Both arms and the head of a home robot stand on one base, which sits on the waist joint. Five are needed a year. Origin on the waist's axis; x points backward.

- Waist: an 87.9 mm spigot that stands 4 mm up into the plate; twelve M5 screws on a 100 mm circle, at 11.25°, 33.75° and 78.75° either side of the x axis, front and rear; a 4 mm dowel at x = 50, y = 0.
- Shoulder brackets: M5 at x = -65, -33 and -1, y = ±130.5.
- Neck posts: M5 at x = -61 and -5, y = ±66.
- Covers: M3 at x = -80 and 54, y = ±56. Front pod: M3 at x = -72, y = ±32; its lead comes up at x = -81, y = 0.
- Camera hub: M4 at x = 24, y = -112 and -64. Splitter: M3 at x = 61, y = ±20.
- Cable bundle: a 29 mm grommet for 8 mm of thickness, at x = 30, y = 88.
- Room inside the covers: corners at (-99.5, ±42), (-82, ±139.5), (50, ±139.5), (71.5, ±87.5).
- Each arm brings 30 N m, and 65 N acting at y = ±272.

Every neighbour bolts to one level, so a flat plate does the job without welding or thick stock. It is cut by laser from 8 mm 6061, with holes drilled and tapped through a template. The grommet asks for that thickness too.

The outline follows the covers with 0.6 mm to spare. Two windows of 66 × 36 mm, centred at y = ±96, take out weight between waist and shoulders.

The weakest line is at y = 88, where a window and the grommet's hole leave about 65 mm of plate. The arm brings 30 + 65 × 0.184 = 42 N m there. On 65 × 8² / 6 = 693 mm³ that is about 60 MPa, well within this alloy's strength.

The neck posts, hub and splitter get threads in the plate. The brackets and covers are screwed from below, so they have clearance holes. A 12 mm hole near the front passes the pod's lead.

The model, in build123d:

```python
"""Chest plate. Its underside lies at z = 41, measured up the waist's axis from the middle plane of that joint."""

import math
from typing import NamedTuple
from build123d import *

PITCH = {2.5: 0.45, 3: 0.5, 4: 0.7, 5: 0.8, 6: 1.0, 8: 1.25}
TAP_DRILL = {2.5: 2.05, 3: 2.5, 4: 3.3, 5: 4.2, 6: 5.0, 8: 6.8}
CLEAR = {2.5: 2.9, 3: 3.4, 4: 4.5, 5: 5.5, 6: 6.6, 8: 9.0}
SINK = {3: 6.8, 4: 9.0}  # ISO 10642 heads
SEAT = 37
SPIGOT_D = 88
BOLT_CIRCLE = 100
BOLT_PLACES = 16
CASE_PLACES = (2, 5, 10, 13)
SLEEVE_FLOOR = 4
CHEST_FLOOR = SEAT + SLEEVE_FLOOR
CHEST_PLATE_T = 8
CHEST_WALL = 2.5
SHOULDER_X = -33
SHOULDER_Y = 153
BRACKET_T = 16
BRACKET_FACE = 14.5
CHEST_PLAN = [(-102, 42), (-84, 142), (52, 142), (74, 88)]  # one half
POD_X = (-105, -62)
GROMMET_D = 29
FLIP = Rot(180, 0, 0)


def circle_of(count, d, z, start=0, down=False):
    """Places on a bolt circle; each one's z points out of the face."""
    return [Rot(0, 0, start + 360 * k / count) * Pos(d / 2, 0, z) * (FLIP if down else Pos()) for k in range(count)]


def spots(points, z, down=False):
    return [Pos(x, y, z) * (FLIP if down else Pos()) for x, y in points]


def pairs(xs, ys):
    return [(x, y) for x in xs for y in ys]


class Holes(NamedTuple):
    """Like holes. depth is that of the full diameter; a blind one ends in the drill's point."""
    at: list
    d: float
    depth: float
    blind: bool = False
    tap: float = 0
    thread: float = 0
    sink: float = 0
    ream: bool = False


def clear(at, size, depth, sunk=False):
    return Holes(at, CLEAR[size], depth, sink=SINK[size] if sunk else 0)


def tapped(at, size, depth, blind=False):
    return Holes(at, TAP_DRILL[size], depth + blind * math.ceil(3 * PITCH[size]), blind, size, depth)


def corners(points):
    """A turned outline of (diameter, z) or (diameter, z, chamfer), with its chamfers worked out."""
    out = []
    for k, (d, z, *size) in enumerate(points):
        if not size:
            out.append((d, z))
            continue
        for d2, z2, *_ in (points[k - 1], points[(k + 1) % len(points)]):
            part = size[0] / math.hypot((d2 - d) / 2, z2 - z)
            out.append((d + (d2 - d) * part, z + (z2 - z) * part))
    return out


def half_section(points):
    with BuildSketch(Plane.XZ) as sketch:
        Polygon(*[(d / 2, z) for d, z in corners(points)], align=None)
    return sketch.sketch


def drill(*groups):
    """Cuts groups of holes in the part that is being built."""
    for h in groups:
        r, mouth = h.d, h.tap or h.d
        top = [(h.sink, 0.3), (h.sink, 0), (mouth, (mouth - h.sink) / 2)] if h.sink else [(mouth, 0.3)]
        if h.blind:
            step = [(mouth, -h.thread), (r, -h.thread)] if h.tap else []
            foot = [*step, (r, -h.depth), (0, -h.depth - 0.3 * r)]
        else:
            foot = [(mouth, -h.depth - 0.3), (0, -h.depth - 0.3)]
        with BuildPart() as hole:
            revolve(half_section([(0, 0.3), *top, *foot]), Axis.Z)
        with Locations(*h.at):
            add(hole.part, rotation=(0, 0, 40), mode=Mode.SUBTRACT)


def flange_bolts(z, down=False, case=False):
    return [p for k, p in enumerate(circle_of(BOLT_PLACES, BOLT_CIRCLE, z, 180 / BOLT_PLACES, down)) if (k in CASE_PLACES) == case]


def flange_dowel(z, down=False):
    return circle_of(1, BOLT_CIRCLE, z, down=down)


def flange_holes(z, depth, where=Pos()):
    """Screw and dowel holes of a torso flange whose seat is at z."""
    return [clear([where * p for p in flange_bolts(z, True)], 5, depth), Holes([where * p for p in flange_dowel(z, True)], 4.1, depth)]


def chest_plan(inset=0):
    with BuildSketch() as plan:
        Polygon(*CHEST_PLAN[::-1], *[(x, -y) for x, y in CHEST_PLAN], align=None)
        fillet(plan.vertices(), 12)
        if inset:
            offset(amount=-inset)
    return plan.sketch


CHEST_BOSSES = {"front": pairs((-80,), (-56, 56)), "back": pairs((54,), (-56, 56))}
POD_SCREWS = pairs((-72,), (-32, 32))
NECK_POSTS = pairs((SHOULDER_X - 28, SHOULDER_X + 28), (-66, 66))
BRACKET_SCREWS = pairs((SHOULDER_X - 32, SHOULDER_X, SHOULDER_X + 32), (BRACKET_FACE + BRACKET_T / 2 - SHOULDER_Y, SHOULDER_Y - BRACKET_FACE - BRACKET_T / 2))
LEAD_HOLE = (30, 88)
HUB_AT = (24, -88)
SPLITTER_X = 61
SPLITTER_SCREWS = pairs((SPLITTER_X,), (-20, 20))
CHEST_PLATE_HOLES = [*flange_holes(CHEST_FLOOR, CHEST_PLATE_T), clear(spots(BRACKET_SCREWS, CHEST_FLOOR, True), 5, CHEST_PLATE_T), tapped(spots(NECK_POSTS, CHEST_FLOOR, True), 5, CHEST_PLATE_T),
                     clear(spots(CHEST_BOSSES["front"] + CHEST_BOSSES["back"] + POD_SCREWS, CHEST_FLOOR, True), 3, CHEST_PLATE_T),
                     tapped(spots(pairs(HUB_AT[:1], (HUB_AT[1] - 24, HUB_AT[1] + 24)), CHEST_FLOOR, True), 4, CHEST_PLATE_T), tapped(spots(SPLITTER_SCREWS, CHEST_FLOOR, True), 3, CHEST_PLATE_T)]

with BuildPart() as plate:
    with BuildSketch(Plane.XY.offset(CHEST_FLOOR)):
        add(chest_plan(CHEST_WALL + 0.6))
        Circle(SPIGOT_D / 2 + 0.2, mode=Mode.SUBTRACT)
        with Locations(LEAD_HOLE):
            Circle(GROMMET_D / 2, mode=Mode.SUBTRACT)
        with Locations((POD_X[0] + 24, 0)):
            Circle(6, mode=Mode.SUBTRACT)
        with Locations(*pairs((SHOULDER_X - 4,), (-96, 96))):
            RectangleRounded(66, 36, 10, mode=Mode.SUBTRACT)
    extrude(amount=CHEST_PLATE_T)
    drill(*CHEST_PLATE_HOLES)

result = plate.part
```
